Design the platform on which a 1 kg DSLR stands in a drone's tilting cradle. Measure from the middle of the cradle's cross tube, x to the right as seen from the front, and y aft.

Two tube clamps carry it from below, by M3 screws at x ±34, y ±16. The camera stands on a 2 mm rubber pad. Its tripod socket, 1/4-20 UNC and 6.5 mm deep, is nominally at (17, 37), and the camera must slide at least 6 mm fore and aft of that to balance. The camera screw has 8.5 mm of thread above its knob.

A lens support is bolted on at (17, −17) with an M3 screw. Underneath, a 20 × 14 mm motion sensor is taped at (−14, 57), with its cable tied at (30, 57).

Between the cradle's links there is 210 mm. A hard landing makes the camera weigh 25 N. Yearly need: 200.

The screw length limits the thickness. With 1.9 mm of plate and 2 mm of pad, 4.6 mm of thread enters the 6.5 mm socket, so it holds well without bottoming. The seat is therefore routed from 1.9 mm 7075-T6 sheet, tumbled and anodised.

That is strong enough. If the whole 25 N acted at the tripod screw, 21 mm behind the rear clamp screws, the stress would be 25 × 21 / (77 × 1.9² / 6) = 11 MPa.

The plate is 84 × 88 mm, from y −22 to 66. The front edge lies 5 mm beyond the centre of the lens support's screw, and the rear edge covers the sensor, which ends at y 64.

The tripod slot is 22 mm long and 6.7 mm wide, which lets the screw move about 7.8 mm each way. To slide the camera more than 2.5 mm aft, the lens support must come off, as the zoom ring would meet it. Two small slots at 7 mm centres take the cable tie.

The part in build123d (millimetres):

```python
"""Camera seat. x and y run from the middle of the cross tube; z = 0 is the plate's underside, 18.5 above the tube's axis."""

from build123d import *

PLATE = 1.9
M2_5 = 2.5
M3 = 3
M4 = 4
CLEAR = {M2_5: 2.7, M3: 3.2, M4: 4.2}
TIE_SLOT, TIE_BRIDGE = (5, 2.8), 7  # a pair of slots for a cable tie, and their distance
SEAT_CLAMP_X = 34
SEAT_PITCH = 32
SEAT_SIZE, SEAT_Y, SEAT_TIE = (84, 88), 22, (30, 57)
CAMERA_Y = 12  # the camera balances here, and its lens swings clear of the ground
LENS_X = 17
TRIPOD_Y = 25
TRIPOD_D = 6.35
REST_Y = -17


def grid(x, y):
    return [(i * x / 2, j * y / 2) for i in (-1, 1) for j in (-1, 1)]


SEAT_HOLES = grid(2 * SEAT_CLAMP_X, SEAT_PITCH)


def holes(d, places):
    with BuildSketch() as sketch:
        with Locations(*places):
            Circle(d / 2)
    return sketch.sketch


def tie_slots(places, angle=0):
    """Two slots with a bridge between them; the cable runs along the angle."""
    with BuildSketch() as sketch:
        with Locations(*[Pos(*place) * Rot(0, 0, angle) for place in places]):
            with GridLocations(0, TIE_BRIDGE, 1, 2):
                SlotOverall(*TIE_SLOT)
    return sketch.sketch


def tripod_slot():
    """The camera slides fore and aft to balance."""
    with BuildSketch() as sketch:
        with Locations((LENS_X, CAMERA_Y + TRIPOD_Y)):
            SlotOverall(22, TRIPOD_D + 0.35, rotation=90)
    return sketch.sketch


with BuildPart() as part:
    with BuildSketch():
        with Locations((0, SEAT_Y)):
            RectangleRounded(*SEAT_SIZE, 5)
        add(tripod_slot(), mode=Mode.SUBTRACT)
        add(holes(CLEAR[M3], SEAT_HOLES + [(LENS_X, REST_Y)]), mode=Mode.SUBTRACT)
        add(tie_slots([SEAT_TIE]), mode=Mode.SUBTRACT)
    extrude(amount=PLATE)

result = part.part
```
